- Holds a drone's height radar under the front crossbar of the landing gear. Datum: the bar's axis.
- Bar: round, level, 18 mm outside, 64 mm above the ground at rest.
- Radar: 62 × 38 × 8 mm, 40 g, long side along the bar. It faces straight down with nothing in front of it but its own 2.5 mm lead, which leaves the underside 6 mm from the end away from the clamp.
- A clamp bolted to the bar butts against one end of the housing and keeps it from turning. Its two prongs, each 7.7 mm wide and 17.7 mm high, reach 10 mm in. They are centred 16 mm to each side of the axis and 1 mm above it.
- Splashes, mud and stubble.
- One per drone, 100 a year.

Keeping the radar level matters most, and the prongs do that; the bar only carries the weight. I print the case in PA12 powder and paint it. Bar bore and prong slots run the full 82 mm, so the loose powder shakes out.

The bore is 18.2 mm. The slots are 8 × 18 mm, which leaves 0.15 mm round each prong for glue, with 2.9 mm of wall to the bore and 4.5 mm to the outside.

The radar's pocket is 62.4 × 38.4 mm and 8 mm deep, so the sensor ends flush with the underside and no nylon shades it. The lead leaves from below, so the pocket needs no hole for it. Nearly 6 mm of nylon stays between pocket and bore. The underside lies 23 mm below the bar's axis, which leaves 41 mm to the ground. Ribs run along the sides and top.

The part in OpenSCAD (millimetres):

```openscad
// Radar housing. A ribbed case on the crossbar, which runs along x; the radar looks down from its pocket.

$fn = 96;

GEAR_D = 18;
RADAR_CASE = [82, 54, 42];
RADAR = [62, 38, 8];

length = RADAR_CASE[0];
w = RADAR_CASE[1];
h = RADAR_CASE[2];
eps = 0.01;

module rounded_rect(x, y, r) {
    offset(r = r) square([x - 2 * r, y - 2 * r], center = true);
}

module slot(overall, d) {
    hull()
        for (side = [-1, 1])
            translate([side * (overall - d) / 2, 0]) circle(d = d);
}

module profile() {
    difference() {
        union() {
            translate([0, -3]) rounded_rect(w - 5, h - 2, 7);
            for (y = [-13, -3, 7])
                translate([0, y]) slot(w + 2, 4);
            for (x = [-13, 0, 13])
                translate([x, 8]) rotate(90) slot(20, 4);
        }
        circle(r = GEAR_D / 2 + 0.1);
        for (x = [-16, 16])
            translate([x, 1]) rounded_rect(8, 18, 3);
    }
}

difference() {
    rotate([90, 0, 90])
        linear_extrude(height = length, center = true)
            profile();
    translate([-(RADAR[0] + 0.4) / 2, -(RADAR[1] + 0.4) / 2, -2 - h / 2 - eps])
        cube([RADAR[0] + 0.4, RADAR[1] + 0.4, RADAR[2] + eps]);
}
```
